- Closes the tail of a double-insulated 230 V grinder. Datum: its joint with the motor housing.
- Housing: 55 mm across at the joint, with a 10 mm long spigot that enters this part. One 3.5 mm tapping screw from the side, 31 mm behind the datum, 26 mm from the axis.
- Inside: a bearing bridge to 42 mm, and a switch to 60 mm.
- Speed controller: snaps into a panel 2 mm thick, opening 11.2 x 18.4 mm, and reaches 16 mm in. Its thumbwheel faces the rear.
- Cord gland: M12, also at the rear, with a nut inside.
- All the cooling air for an 800 W motor enters here; fingers must not reach live parts.
- Dusty, dry sites, and knocks when the tool is put down.
- Yearly need: 4,000.

This is an electrical enclosure, so I mould it in flame-retardant glass-filled nylon. The shape is a cup, 78 mm long, that narrows from 55 to 38 mm. The taper follows what is inside and lets the part leave its core easily.

The side wall is 2.2 mm thick. The end wall is 2 mm, because the controller's clips need that. The two openings sit side by side in the end, with 4.8 mm between them, so the cord leaves in line with the tool.

Air enters through three slots on each side, each 40 x 2.8 mm. Together they open about 660 mm², yet each is too narrow for a finger. They sit in the sides, so a hand or bench at the tail can't close them all. Slides in the mould form the slots and the recess for the screw's head.

The housing's spigot lines up the joint, and one screw is then enough to keep the cover on.

The part in CadQuery (millimetres):

```python
"""Rear cover. z runs forward along the motor's axis: the joint with the housing is at z = -120, the tail's end at z = -198."""

import cadquery as cq

SEAM = -120
TAIL = -198
TAIL_ROWS = [(SEAM, 55, 25.3), (-145, 54, 24.5), (-176, 48, 21), (-195, 41.5, 16), (TAIL, 38, 14)]
DIAL_X, GLAND_X, TAIL_SCREW_AT, TAIL_WALL, END_WALL = -9, 7.5, (26, 0, -151), 2.2, 2


def barrel(rows, inset=0, ruled=True):
    """A loft along z through rounded squares."""
    sections = [
        cq.Sketch()
        .rect(width - 2 * inset, width - 2 * inset)
        .vertices()
        .fillet(radius - inset)
        .reset()
        .moved(cq.Location(cq.Vector(0, 0, z)))
        for z, width, radius in rows
    ]
    return cq.Workplane("XY").placeSketch(*sections).loft(ruled=ruled)


TAIL_SCREW = cq.Plane(origin=TAIL_SCREW_AT, xDir=(0, 1, 0), normal=(1, 0, 0))


def tail_room():
    return barrel([*TAIL_ROWS[:-1], (TAIL + END_WALL, 40, 15)], TAIL_WALL)


def tail_vents():
    """Three inlet slots on each side."""
    return (
        cq.Workplane("XZ")
        .workplane(offset=17)
        .pushPoints([(x, -174) for x in (-6.5, 0, 6.5)])
        .slot2D(40, 2.8, 90)
        .extrude(12, taper=-1.5)
        .mirror("XZ", union=True)
    )


def tail_underside():
    """The screw's seat"""
    hole = cq.Workplane(TAIL_SCREW).circle(4 / 2).extrude(-4)
    seat = cq.Workplane(TAIL_SCREW).circle(7 / 2).extrude(2)
    return hole.union(seat)


def tail_end_holes():
    """Panel cut-outs for the speed controller and an M12 gland"""
    return (
        cq.Workplane("XY", origin=(0, 0, TAIL))
        .moveTo(DIAL_X, 0)
        .rect(11.2, 18.4)
        .moveTo(GLAND_X, 0)
        .circle(12.2 / 2)
        .extrude(END_WALL)
    )


result = barrel(TAIL_ROWS)
for opening in (tail_room(), tail_vents(), tail_underside(), tail_end_holes()):
    result = result.cut(opening)
```
